- A slim table lamp is top-heavy. Without this part it weighs 3.1 kg, centred 284 mm above the datum. It must stay upright at 12° with a margin, on an effective foot radius of 49 mm.
- Datum: centre of the part's underside, flush with the end of the lamp's tube. A 1 mm felt pad is glued below.
- Tube: 98.6 mm bore, 1.5 mm wall, with 4.5 mm holes in the rear wall at 7 and 23 mm for M4 × 12 screws.
- The cord's grommet in the rear wall reaches down to 32 mm; stay below it.
- On top, 18 mm behind the centre, sits a cord clamp 12 mm high, with two M4 × 20 screws 18 mm apart across the lamp. It passes on a 60 N tug.
- The lamp is lifted by its top, so this part hangs on its screws; allow four times its weight.
- Indoor use, 150 a year, whole lamp under 5.5 kg.

Weight is wanted as low as possible under a 32 mm ceiling, so I fill the tube with steel. A slug 97.5 × 30 mm weighs 1.75 kg. It brings the lamp's centre down to (3.1 × 284 + 1.75 × 15)/4.85 = 187 mm. That is 188 mm above the table, so the lamp tips at atan(49/188) = 14.6°. The total stays near 4.9 kg.

It is turned from S235 bar at both ends, because the underside is the face the lamp stands on. Zinc plating keeps rust off. The diameter leaves 1.1 mm of play in the raw bore, and 1 mm chamfers help it in.

A round slug touches a slightly larger bore along one line. Both rear screws sit on that line, so they pull metal on metal and don't bend the tube. All four M4 holes are 13 mm deep; the screws reach in 10.5 mm at the rear and 8 mm on top.

CAD program (CadQuery, mm):

```python
"""Ballast."""

import cadquery as cq

BALLAST_D, BALLAST_H, BALLAST_CHAMFER, BALLAST_SCREWS_AT = 97.5, 30, 1, (7, 23)
SCREW_D = 4
TAP_DEPTH = 13
CLAMP_Y = 18
CLAMP_SPAN = 18

ballast = (
    cq.Workplane("XY")
    .circle(BALLAST_D / 2)
    .extrude(BALLAST_H)
    .edges("%CIRCLE")
    .chamfer(BALLAST_CHAMFER)
)

# its tapped holes: two in the rim, two on top for the cord clamp
rim_holes = (
    cq.Workplane("XZ", origin=(0, BALLAST_D / 2, 0))
    .pushPoints([(0, height) for height in BALLAST_SCREWS_AT])
    .circle(SCREW_D / 2)
    .extrude(TAP_DEPTH)
)
clamp_holes = (
    cq.Workplane("XY", origin=(0, 0, BALLAST_H))
    .pushPoints([(side * CLAMP_SPAN / 2, CLAMP_Y) for side in (-1, 1)])
    .circle(SCREW_D / 2)
    .extrude(-TAP_DEPTH)
)

result = ballast.cut(rim_holes).cut(clamp_holes)
```
